A robot's arm hangs on this rotating shoulder part, which runs in two ball bearings of 25 mm bore and 9 mm width and must let a lamp lead with a plug 13 mm across its corners pass along its axis. Measured from the shoulder plate's outer face, the bearings lie 6 to 15 and 33 to 42 mm inboard, a 2 mm position flag of 25.3 mm bore keyed by a round tab of 4.7 mm at 13 mm radius lies 50 to 52 mm inboard, and an M25 × 1.5 lock nut follows to 59 mm; spacer rings of 25.2 mm bore fill the gaps from 15 to 33 and from 42 to 50 mm; outboard, a gear with a 29 mm bore and four M3 screws on a 39 mm circle fills 4 to 14 mm, and the arm's strip, with a 24.2 mm hole and four M4 screws on a 38 mm circle, begins at 104 mm. Seen along the axis, the flag's tab is in line with one of the gear's screws, and the arm's screws lie midway between the gear's. The arm may load it with 37 N m of bending, and 80 are needed yearly.

Everything here is concentric, and the lead wants the middle, so I make one hollow turned part from aluminium bar, worked from both ends and anodised.

From the inboard end come the M25 × 1.5 thread, the 25 mm journal and a shoulder of 28.95 mm. The nut clamps both bearings' inner rings against that shoulder, and the same diameter centres the gear. Two flanges of 48 mm, each 9 mm thick, take the screws of gear and arm; a 24 mm pilot centres the arm's strip. Between the flanges the sleeve is 28 mm thick, which saves weight.

The bore is 18 mm, so the plug passes with room to spare. The journal keeps 1,120 mm³, and 37 N m gives 33 MPa there. A 5 mm round groove through the thread keys the flag, so the flag can turn only by its play at tab and bore, about 1.3° either way.

The part in CadQuery (millimetres):

```python
"""Shoulder sleeve."""

import cadquery as cq

ARM_X = 236
TUBE = 30
FRAME_X = 110
FRAME_SIDE = FRAME_X + TUBE / 2
BEARING_ID = 25
HOUSING_L = 38
LIP_T = 2
SHOULDER_D, SLEEVE_BORE, FLANGE_D, FLANGE_T, FLANGE_PCD, PILOT_D = 29, 18, 48, 9, 38, 24
JOINT_T = 4
GEAR_Z = 4
GEAR_W = 10
LIMIT_GAP = 8
LIMIT_T = 2
LIMIT_Z = -JOINT_T - HOUSING_L - LIMIT_GAP - LIMIT_T
SLEEVE_END = LIMIT_Z - 10
TAB_R, TAB_D = 13, 5  # the groove in the sleeve that keys the position flag
STRIP_T = 6

ARM_SLEEVE_L = ARM_X - STRIP_T / 2 - FRAME_SIDE - JOINT_T
TAB_END = LIMIT_Z + LIMIT_T + 1
GEAR_TOP, SLEEVE_WAIST = GEAR_Z + GEAR_W, 28

length = ARM_SLEEVE_L

seat, pilot = -JOINT_T - LIP_T, SHOULDER_D - 0.05

# Half section in (radius, z), chamfers included
profile = [
    (SLEEVE_BORE / 2, SLEEVE_END + 1),
    (SLEEVE_BORE / 2 + 1, SLEEVE_END),
    (BEARING_ID / 2 - 1, SLEEVE_END),
    (BEARING_ID / 2, SLEEVE_END + 1),
    (BEARING_ID / 2, seat),
    (pilot / 2, seat),
    (pilot / 2, GEAR_TOP),
    (FLANGE_D / 2 - 0.5, GEAR_TOP),
    (FLANGE_D / 2, GEAR_TOP + 0.5),
    (FLANGE_D / 2, GEAR_TOP + FLANGE_T),
    (SLEEVE_WAIST / 2, GEAR_TOP + FLANGE_T),
    (SLEEVE_WAIST / 2, length - FLANGE_T),
    (FLANGE_D / 2, length - FLANGE_T),
    (FLANGE_D / 2, length - 0.5),
    (FLANGE_D / 2 - 0.5, length),
    (PILOT_D / 2, length),
    (PILOT_D / 2, length + 2),
    (PILOT_D / 2 - 0.5, length + 2.5),
    (SLEEVE_BORE / 2 + 1, length + 2.5),
    (SLEEVE_BORE / 2, length + 1.5),
]
sleeve = cq.Workplane("XZ").polyline(profile).close().revolve(360, (0, 0, 0), (0, 1, 0))

# The tapped holes, at their major diameter
gear_screws = (
    cq.Workplane("XY", origin=(0, 0, GEAR_TOP))
    .polarArray((FLANGE_PCD + 1) / 2, 0, 360, 4)
    .circle(3 / 2)
    .extrude(FLANGE_T)
)
flange_screws = (
    cq.Workplane("XY", origin=(0, 0, length - FLANGE_T))
    .polarArray(FLANGE_PCD / 2, 45, 360, 4)
    .circle(4 / 2)
    .extrude(FLANGE_T)
)

tab_groove = (
    cq.Workplane("XY", origin=(0, 0, SLEEVE_END))
    .center(TAB_R, 0)
    .circle(TAB_D / 2)
    .extrude(TAB_END - SLEEVE_END)
)

result = sleeve.cut(gear_screws).cut(flange_screws).cut(tab_groove)
```
